- Upper flange of a floor-level leg that carries one side of a pallet truck on rollers.
- Datum: front face of the body's front wall; heights from the floor.
- Side cheeks: 8 mm thick, 94 mm apart, from height 15 to 79. A 20 mm sole closes the box below.
- The flange runs from a second wall, 248 mm behind the datum, through the front wall to 380 mm in front of it. There it meets a 15 mm plate, flush on top.
- Nothing may stand above height 79: the lowered fork's underside comes down to 80.
- The lowered carriage rests on it between 108 and 120 mm in front of the wall.
- Load: the rollers push up with 10.2 kN, 780 mm in front of the wall, up to 200,000 times.
- 80 a year.

Bending is greatest at the front wall: 10.2 kN x 780 mm = 7.96 kN m. The box is only 64 mm deep, so the flanges have to do the work. With this plate 20 mm thick, like the sole, the section modulus is 71,700 mm³ and the root sees 111 MPa. That is modest for S355, and it has to be, since the load repeats.

The plate is a strip, 94 x 628 mm, that fits between the cheeks. Laser cutting gives its outline, and welding joins it along both edges. These seams lie level with the cheeks' tops, 1 mm under the lowered fork, so they must be ground flush at height 79. Square edges would leave no groove, and grinding would take away most of the weld. So both long upper edges have a bevel 6 mm deep at 45 degrees, and the upper edge of the front end has one 13 mm deep, at 30 degrees to the end face, for the butt weld to the 15 mm plate. The bevels are milled along with the window, and the welds fill them, so the section stays whole. The 15 mm plate's designer is asked for the same bevel on its end, so that the two form a V of 60 degrees; 30 degrees alone would be too narrow to weld down to the root.

Its upper face has a window of 56 x 140 mm, milled only 5 mm deep so that 15 mm of plate carries on underneath. At the window's end nearer the wall the lever is 580 mm, and the reduced section sees a nominal 98 MPa, still below the root's. The stress peaks at the window's corners, which are rounded to 10 mm; the edge of its floor has a 4 mm fillet.

The model, in build123d:

```python
"""Leg top. y = 0 is the front face of the front wall, and the rollers lie toward -y; z = 0 is the plate's underside, 59 above the floor."""

import math
from build123d import *

MID_Y = 248
LEG_W = 110
LEG_CHEEK_T = 8
LEG_PLATE_T = 20
LEG_BUTT_Y = -380
LEG_SEAM_BEVEL = 6  # 45 degrees, along both cheeks; the weld fills it and is ground flush
LEG_BUTT_BEVEL, LEG_BUTT_ANGLE = 13, 30  # depth, and slope from the end face; half of the V at the 15 mm plate
LEG_WINDOW_Y, LEG_WINDOW, LEG_WINDOW_CORNER = -270, (56, 140), 10
LEG_WINDOW_DEPTH, LEG_WINDOW_FILLET = 5, 4  # the window is blind, so that the top plate carries on under it
LEG_GAP = LEG_W - 2 * LEG_CHEEK_T


def rounded_corners(points, radii):
    """For each corner of a path: where its arc starts, its middle and where it ends."""
    arcs = []
    for before, corner, after, radius in zip(points, points[1:], points[2:], radii):
        back, on = (before - corner).normalized(), (after - corner).normalized()
        half = math.radians(back.get_angle(on)) / 2
        reach = radius / math.tan(half)
        arcs.append((corner + back * reach, corner + (back + on).normalized() * (radius / math.sin(half) - radius), corner + on * reach))
    return arcs


def outline(*corners):
    """A face through the corners (u, v), or (u, v, radius) where one is rounded."""
    points, radii = [Vector(*c[:2]) for c in corners], [c[2] if len(c) > 2 else 0 for c in corners]
    arcs = rounded_corners([points[-1], *points, points[0]], radii)
    edges = [Edge.make_line(a[2], b[0]) for a, b in zip(arcs, arcs[1:] + arcs[:1]) if (a[2] - b[0]).length > 1e-6]
    face = Face(Wire(edges + [Edge.make_three_point_arc(*a) for a, r in zip(arcs, radii) if r]))
    return face if face.normal_at().Z > 0 else -face


def window(u0, u1, v0, v1, radius=0):
    return outline((u0, v0, radius), (u1, v0, radius), (u1, v1, radius), (u0, v1, radius))


def leg_plate(start, end, thickness):
    with BuildPart() as plate:
        with BuildSketch():
            add(window(-LEG_GAP / 2, LEG_GAP / 2, start, end))
        extrude(amount=thickness)
    return plate.part


with BuildPart() as top:
    add(leg_plate(LEG_BUTT_Y, MID_Y, LEG_PLATE_T))
    chamfer(top.edges().filter_by(Axis.Y).group_by(Axis.Z)[-1], LEG_SEAM_BEVEL)
    with BuildSketch(Plane.YZ):
        add(outline((LEG_BUTT_Y, LEG_PLATE_T - LEG_BUTT_BEVEL), (LEG_BUTT_Y + LEG_BUTT_BEVEL * math.tan(math.radians(LEG_BUTT_ANGLE)), LEG_PLATE_T), (LEG_BUTT_Y, LEG_PLATE_T)))
    extrude(amount=LEG_GAP / 2, both=True, mode=Mode.SUBTRACT)
    with BuildSketch(Plane.XY.offset(LEG_PLATE_T)):
        with Locations((0, LEG_WINDOW_Y)):
            RectangleRounded(*LEG_WINDOW, LEG_WINDOW_CORNER)
    extrude(amount=-LEG_WINDOW_DEPTH, mode=Mode.SUBTRACT)
    fillet(top.faces().filter_by(Plane.XY).sort_by(Axis.Z)[1].edges(), LEG_WINDOW_FILLET)

result = top.part
```
